Design the outlet end of a two-fan module: it guards the blades and holds the plug-in card. Measure forward from the fans' outlet faces, up from their lower edge, sideways from between them, with left and right as seen from the card's end, looking at the fans.

- Fans: 40 square, centres 20 each side, holes on 32; 3 mm screws on one diagonal.
- Card: 1 thick, centred 20 left, underside 9.5 up. Width 20.2 from 22.4 to 41 forward, then 16.4 to 49; ears 35.4 across, 25.7 to 30. Float 0.2; push 60 N.
- Host: socket 18.2 wide; board from 42.6 forward, underside 3.4 up.
- Light pipe: 2.2 x 2.6 leg, 3.1 left, 37.9 forward; 1.6 pegs pointing right at 28 forward, 17.5 up and 37.9, 12.8.
- Status pipe: 3.5 wide, 3.2 deep against the fan, 4 left, 2.4 to 19.1 up.
- Eight 1.25 leads from the fans to the card's underside.

Outline 80 x 40, V0, 60,000 a year.

One PC-ABS V0 moulding can do all of this, with slides for the frame and the pipe's peg holes. The frame is 11 deep, which gives the leads and the status pipe's crank room between guards and fans. The guards' rings and spokes are 1.5 wide and up to 2.6 deep. The left guard's lower half is left open for the leads.

The card lies on an open box. Two hooks hold it with 0.25 of play; their 8.25 mm stems, 1.5 thick, strain 1.5 × 1.5 × 0.5 / 8.25² = 1.7% as it snaps in. Stops before and behind the ears allow the 0.2 float.

Two struts lead the 60 N to the frame. At about 1.9 x 5 each, with the push 7 mm above their middle, they see about 30 MPa.

Horns narrow to 18.5 round the socket. A tongue 16 wide, its top 3.2 up, runs under the host board with 0.2 to spare.

The model, in CadQuery:

```python
"""Carrier. y = 0 is the guards' face, 11 forward of the fans' outlet faces, and y runs back to the fans; x runs right from between them, z up from their lower edge."""

import math
import cadquery as cq

DRAFT = 0.6
LEAN = math.tan(math.radians(DRAFT))
WALL, EDGE = 1.6, 0.5
FAN = 40
FAN_PITCH = 32
AXIS = FAN / 2  # height of the fans' axes, and their distance from the middle
CORNER = (FAN - FAN_PITCH) / 2
BOSS = 6.4
SCREW_CLEAR = 3.4
HOLES = [(x + a * FAN_PITCH / 2, b * FAN_PITCH / 2) for x in (-AXIS, AXIS) for a in (-1, 1) for b in (-1, 1)]
FRAME_DEPTH, FRAME_WALL, FRAME_EDGE, RIM, BAR = 11, 1.4, 0.7, 2, 1.5
GUARD_T = 2.6  # depth of the bars, for a thumb's push
RINGS = (25.4, 8.8)
CROSSBAR, CROSSBAR_SWELL = (15.6, 16.8), 0.4  # heights of its edges; it is deeper under the arches
ARM_T, ARM_FRONT, ARM_TOP, ARM_KNEE, ARM_BOTTOM, ARM_ROUND = 1.8, -29, 31.5, 24.5, 8, 3
EAR_SLOT, ARM_WINDOW = (-19.2, -14.5), (-12, -0.1)
ARMS = [(-FAN, 1, 20), (ARM_T / 2, -1, 14.5)]  # outer face, way to the shelf, head of the windows
SHELF, SHELF_FRONT, SHELF_BACK = 9.5, -30.5, -8.7
BOX_IN, BOX_OUT, BOX_GAP = 10.3, 11.8, 7
CHEEK_IN, CHEEK_OUT, CHEEK = 12.8, 14.2, (7.5, 10.5)
HOOK, HOOK_ROOT, SLIT, BARB = (-26.7, -22.7), 2.5, 1, 0.7
FRONT_STOP, STOP_TOP, LIP = 11.5, 12.4, -12.2
PEG_X, PEG = 14.2, 2.2
HORN = (8.5, 11.5)
HORN_INSIDE = [(BOX_IN, SHELF_FRONT), (9.25, -36), (10.4, -40.3)]  # they bring the 18.2 wide QSFP socket within 0.5 before the card meets it
HORN_OUTSIDE = [(11.9, -39.6), (11, -35.5), (12.1, SHELF_FRONT)]
TONGUE, TONGUE_TIP, TONGUE_RAMP, TONGUE_TOP, TONGUE_EDGE = 16, -43.5, -39.5, 3.2, 1.6
BOX_BOTTOM = 0.5
BOX_FRONT = 2.6  # the wall that carries the tongue
STRUT_OUT, STRUT_TOP = BOX_OUT + 0.5, 5.5  # struts from the box to the frame
OVER_STRUT = [(SHELF_BACK, SHELF), (0, STRUT_TOP), (GUARD_T, STRUT_TOP), (GUARD_T, SHELF)]
CARD_T = 1
CARD_BACK = -11.4
CARD_ROUND = 0.8
CATCH = SHELF + CARD_T + 0.25  # underside of hooks and lips
PIPE_X, PIPE_W, PIPE_H = -3.1, 2.2, 2.6
PIPE_LEG = -26.9
PIPE_HIGH = 17.5
PIPE_PEGS = [(-17, PIPE_HIGH), (PIPE_LEG, 12.8)]
PIPE_HOLE = 1.8
PIPE_LAND = 0.6
PIPE_SINK = 2.6
STATUS_W = 3.5
STATUS_H = 3.2
STATUS_PLAY = 0.1


def facing(y, way):
    """A plane across the air's way at the height of the fans' axes; it looks to the fans (1) or the card (-1)."""
    return cq.Plane(origin=(0, y, AXIS), xDir=(-way, 0, 0), normal=(0, way, 0))


def level(z):
    """A horizontal plane at a height."""
    return cq.Plane(origin=(0, 0, z), xDir=(1, 0, 0), normal=(0, 0, 1))


def guard_face(z):
    """The y of the carrier's face, which leans back above and below the shelf."""
    return abs(z - SHELF) * LEAN


def pair(plane, x0, x1, y0, y1):
    """A rectangle and its twin on the other side of the centre line; they are one if they meet there."""
    y = (y0 + y1) / 2
    if x0 == 0:
        return cq.Workplane(plane).pushPoints([(0, y)]).rect(2 * x1, y1 - y0)
    return cq.Workplane(plane).pushPoints([(side * (x0 + x1) / 2, y) for side in (-1, 1)]).rect(x1 - x0, y1 - y0)


def pits(x0, x1, y0, y1, end):
    """A pair of pits with their nominal size at the shelf's top; they widen towards their end."""
    grow = abs(end - SHELF) * LEAN
    return pair(level(end), x0 - grow if x0 else 0, x1 + grow, y0 - grow, y1 + grow).extrude(SHELF - end, taper=DRAFT)


def guard_openings():
    """A full guard on the right; on the left its upper half stands on a crossbar, over the leads' window."""
    low, high = (z - AXIS for z in CROSSBAR)
    plane = facing(GUARD_T, -1)
    guard = cq.Workplane(plane).circle(RINGS[0] / 2).circle(RINGS[0] / 2 - BAR).extrude(GUARD_T)
    guard = guard.union(cq.Workplane(plane).circle(RINGS[1] / 2).extrude(GUARD_T))
    for angle in (-45, 45):
        spoke = cq.Workplane(plane).transformed(rotate=(0, 0, angle)).rect(FAN_PITCH * math.sqrt(2), BAR).extrude(GUARD_T)
        guard = guard.union(spoke)
    guard = guard.cut(cq.Workplane(plane).circle(RINGS[1] / 2 - BAR).extrude(GUARD_T))

    arch = guard.intersect(pair(plane, 0, AXIS, 0, AXIS).extrude(GUARD_T))
    for ring in RINGS:
        arch = arch.union(pair(plane, ring / 2 - BAR, ring / 2, low, 0).extrude(GUARD_T))
    arch = arch.union(pair(plane, 0, AXIS, low, high).extrude(GUARD_T))
    arch = arch.union(pair(plane, 0, RINGS[0] / 2, low - CROSSBAR_SWELL, high).extrude(GUARD_T))

    corners = (
        cq.Workplane(plane)
        .rarray(FAN, FAN, 3, 2)
        .rect(4 * CORNER, 4 * CORNER)
        .extrude(GUARD_T)
        .edges("|Y")
        .fillet(CORNER)
    )
    return (
        pair(plane, ARM_T / 2, FAN - WALL, RIM - AXIS, AXIS - RIM)
        .extrude(GUARD_T)
        .cut(corners)
        .cut(guard.translate((AXIS, 0, 0)))
        .cut(arch.translate((-AXIS, 0, 0)))
    )


def carrier_frame():
    outline = cq.Sketch().rect(2 * FAN, FAN).vertices().fillet(CORNER)
    frame = (
        cq.Workplane(facing(0, 1))
        .placeSketch(outline)
        .extrude(FRAME_DEPTH, taper=DRAFT)
        .edges("<Y")
        .fillet(FRAME_EDGE)
    )

    # the bosses and the blocks between them widen towards the guard
    depth = FRAME_DEPTH - GUARD_T
    grow = depth * LEAN
    bosses = cq.Workplane(facing(GUARD_T, 1)).pushPoints(HOLES).circle(BOSS / 2 + grow).extrude(depth, taper=DRAFT)
    blocks = (
        cq.Workplane(facing(GUARD_T, 1))
        .rarray(FAN, FAN, 3, 2)
        .rect(2 * (CORNER + grow), 2 * (CORNER + grow))
        .extrude(depth, taper=DRAFT)
    )
    hollow = (
        cq.Workplane(facing(FRAME_DEPTH, -1))
        .rect(2 * (FAN - FRAME_WALL), FAN - 2 * FRAME_WALL)
        .extrude(depth, taper=DRAFT)
        .cut(bosses)
        .cut(blocks)
    )
    frame = frame.cut(hollow).cut(guard_openings())

    screws = (
        cq.Workplane(facing(FRAME_DEPTH, -1))
        .pushPoints(HOLES)
        .circle(SCREW_CLEAR / 2 + FRAME_DEPTH * LEAN)
        .extrude(FRAME_DEPTH, taper=DRAFT)
    )
    slot = (  # a slot in one boss holds the status pipe upright
        cq.Workplane(facing(FRAME_DEPTH, -1))
        .moveTo(-CORNER, CORNER - AXIS - STATUS_W / 2 - STATUS_PLAY + BOSS / 2)
        .rect(STATUS_W + 2 * STATUS_PLAY, BOSS)
        .extrude(STATUS_H + 2 * STATUS_PLAY)
    )
    face = (
        cq.Workplane("YZ")
        .polyline([(-1, 0), (guard_face(0), 0), (0, SHELF), (guard_face(FAN), FAN), (-1, FAN)])
        .close()
        .extrude(FAN, both=True)
    )
    return frame.cut(screws).cut(slot).cut(face)


def carrier_arm(outer, way, head):
    """A side arm with the floor that carries the shelf."""
    reach, slim = abs(outer + AXIS) - CHEEK_OUT + 0.5, (ARM_TOP - SHELF) * LEAN
    section = [(0, ARM_BOTTOM), (reach, ARM_BOTTOM), (reach, SHELF), (ARM_T, SHELF),
               (ARM_T - slim, ARM_TOP), (slim, ARM_TOP), (0, ARM_BOTTOM + ARM_ROUND + 0.1)]
    middle = (1 + ARM_FRONT) / 2
    arm = (
        cq.Workplane("XZ", origin=(0, 1, 0))
        .polyline([(outer + way * x, z) for x, z in section])
        .close()
        .extrude(1 - ARM_FRONT)
        .edges(cq.selectors.NearestToPointSelector((outer, middle, ARM_BOTTOM)))
        .fillet(ARM_ROUND)
        .edges(cq.selectors.NearestToPointSelector((outer + way * ARM_T, middle, SHELF)))
        .fillet(ARM_ROUND - ARM_T)
    )
    side = (
        cq.Workplane("YZ")
        .polyline([(ARM_FRONT, ARM_BOTTOM), (1, ARM_BOTTOM), (1, ARM_TOP), (0, ARM_TOP),
                   (ARM_FRONT + slim, ARM_KNEE), (ARM_FRONT, SHELF)])
        .close()
        .extrude(FAN, both=True)
        .edges(cq.selectors.NearestToPointSelector((0, ARM_FRONT + slim, ARM_KNEE)))
        .fillet(4)
    )
    narrow = (head - SHELF) * LEAN
    for front, back in (EAR_SLOT, ARM_WINDOW):
        window = (
            cq.Workplane("YZ")
            .polyline([(front, 0), (back, 0), (back, SHELF), (back - narrow, head), (front + narrow, head), (front, SHELF)])
            .close()
            .extrude(FAN, both=True)
        )
        side = side.cut(window)
    side = side.cut(cq.Workplane("YZ").moveTo(0, SHELF / 2).rect(4, SHELF).extrude(FAN, both=True))
    return (
        arm.intersect(side)
        .edges()
        .filter(lambda e: e.Center().z > ARM_KNEE and e.Length() > -ARM_FRONT / 2)
        .fillet(EDGE)
    )


def carrier_shelf():
    """An open box under the card, with its stops, lips and hooks, two guide horns and the tongue."""
    top, wall = level(SHELF), BOX_OUT - BOX_IN
    pocket = (HOOK[0] - SLIT, HOOK[1] + SLIT)
    shelf = (
        pair(top, 0, BOX_OUT, SHELF_FRONT, CARD_BACK + 0.2 + wall)
        .extrude(BOX_BOTTOM - SHELF, taper=DRAFT)
        .cut(pits(0, BOX_IN, SHELF_FRONT + BOX_FRONT, CARD_BACK + 0.2, BOX_BOTTOM))
        .cut(pits(0, BOX_GAP, CARD_BACK, 0, BOX_BOTTOM))
    )

    # struts carry the socket's push to the frame, under the leads
    shelf = shelf.union(pair(top, BOX_IN, STRUT_OUT, EAR_SLOT[1], GUARD_T).extrude(BOX_BOTTOM - SHELF, taper=DRAFT))
    shelf = shelf.cut(cq.Workplane("YZ").polyline(OVER_STRUT).close().extrude(STRUT_OUT, both=True))

    # slits that free the hooks' stems
    for front, back in ((pocket[0], HOOK[0]), (HOOK[1], pocket[1])):
        shelf = shelf.cut(pair(top, BOX_IN - 0.5, CHEEK_IN, front, back).extrude(HOOK_ROOT - SHELF, taper=DRAFT))

    for height in CHEEK:  # a cheek shields each hook; its round corner clears the root of the card's ear
        cheeks = (
            cq.Workplane(top)
            .moveTo(BOX_IN, SHELF_FRONT)
            .lineTo(BOX_IN, EAR_SLOT[0] - CARD_ROUND)
            .tangentArcPoint((CARD_ROUND, CARD_ROUND))
            .lineTo(CHEEK_OUT, EAR_SLOT[0])
            .lineTo(CHEEK_OUT, SHELF_FRONT)
            .close()
            .extrude(height - SHELF, taper=DRAFT)
            .mirror("YZ", union=True)
            .cut(pits(BOX_IN, CHEEK_IN, *pocket, height))
        )
        shelf = shelf.union(cheeks)

    hooks = (
        cq.Workplane("XZ", origin=(0, HOOK[1], 0))
        .polyline([(BOX_IN, SHELF), (BOX_OUT, SHELF), (BOX_OUT - 0.1, STOP_TOP), (BOX_IN + 0.3, STOP_TOP),
                   (BOX_IN - BARB, CATCH + 0.4), (BOX_IN - BARB, CATCH), (BOX_IN, CATCH)])
        .close()
        .extrude(HOOK[1] - HOOK[0])
        .mirror("YZ", union=True)
    )
    shelf = shelf.union(hooks)

    # stops before the card's ears take the pull out of the socket
    front_stops = (
        pair(top, BOX_IN + 0.1, CHEEK_IN, pocket[1] + 0.1, EAR_SLOT[0] - 0.1)
        .extrude(FRONT_STOP - SHELF)
        .edges("|Z")
        .fillet(CARD_ROUND)
    )
    # those behind them take the push
    back_stops = (
        pair(top, BOX_IN, STRUT_OUT, EAR_SLOT[1], SHELF_BACK)
        .extrude(STOP_TOP - SHELF)
        .edges("|Z")
        .fillet(CARD_ROUND)
        .union(pair(top, BOX_GAP, BOX_OUT, CARD_BACK + 0.2, SHELF_BACK).extrude(STOP_TOP - SHELF))
    )
    # lips over the card's rear edge
    lips = pair(level(CATCH), BOX_GAP, BOX_IN, LIP, SHELF_BACK).extrude(STOP_TOP - CATCH)
    shelf = shelf.union(front_stops).union(back_stops).union(lips)

    # bridges to the arms' floors, with a peg behind each ear
    bridges = pair(top, BOX_IN + 0.5, CHEEK_OUT, EAR_SLOT[1], ARM_WINDOW[0]).extrude(ARM_BOTTOM - SHELF)
    pegs = (
        cq.Workplane(top)
        .pushPoints([(side * PEG_X, (EAR_SLOT[1] + ARM_WINDOW[0]) / 2) for side in (-1, 1)])
        .circle(PEG / 2)
        .extrude(PEG)
    )
    shelf = shelf.union(bridges).union(pegs)

    horn = (  # horns, which find the host's socket
        cq.Workplane(level(HORN[0]))
        .moveTo(*HORN_INSIDE[0])
        .threePointArc(*HORN_INSIDE[1:])
        .lineTo(*HORN_OUTSIDE[0])
        .threePointArc(*HORN_OUTSIDE[1:])
        .lineTo(HORN_OUTSIDE[2][0], pocket[0] - 0.2)
        .lineTo(BOX_IN, pocket[0] - 0.2)
        .close()
        .extrude(HORN[1] - HORN[0])
        .mirror("YZ")
    )
    right_half = cq.Workplane("XY").box(FAN, 3 * FAN, FAN, centered=(False, True, False))
    shelf = (  # the left half, with its horn, gives the right one
        shelf.union(horn)
        .edges()
        .filter(lambda e: e.Center().z > HORN[1] - 0.1 and e.Center().y < pocket[0])
        .fillet(0.4)
        .cut(right_half)
        .mirror("YZ", union=True)
    )

    root = SHELF_FRONT + 0.5
    tongue = (
        cq.Workplane("YZ")
        .polyline([(TONGUE_TIP, BOX_BOTTOM), (root, BOX_BOTTOM), (root, SHELF), (SHELF_FRONT, SHELF),
                   (SHELF_FRONT - 0.2, TONGUE_TOP), (TONGUE_RAMP, TONGUE_TOP), (TONGUE_TIP, TONGUE_EDGE)])
        .close()
        .extrude(TONGUE / 2, both=True)
    )
    return shelf.union(tongue)


def pipe_holes(across, depth):
    """Holes about the light pipe's pegs, from a depth below the right arm's inner face."""
    return (
        cq.Workplane("YZ", origin=(depth - ARM_T / 2, 0, 0))
        .pushPoints(PIPE_PEGS)
        .circle(across / 2)
        .extrude(ARM_T)
    )


carrier = carrier_frame()
for arm in ARMS:
    carrier = carrier.union(carrier_arm(*arm))
carrier = carrier.union(carrier_shelf().translate((-AXIS, 0, 0)))

passage = (  # the light pipe passes the floor
    cq.Workplane(level(ARM_BOTTOM))
    .moveTo(CHEEK_OUT - AXIS, PIPE_LEG - 1.5 * PIPE_H + 0.3)
    .rect(PIPE_X + PIPE_W / 2 + 0.2 + AXIS - CHEEK_OUT, 2 * PIPE_H, centered=False)
    .extrude(ARM_ROUND)
)
carrier = carrier.cut(passage).cut(pipe_holes(PIPE_HOLE, 0)).cut(pipe_holes(PIPE_SINK, PIPE_LAND))

result = carrier
```
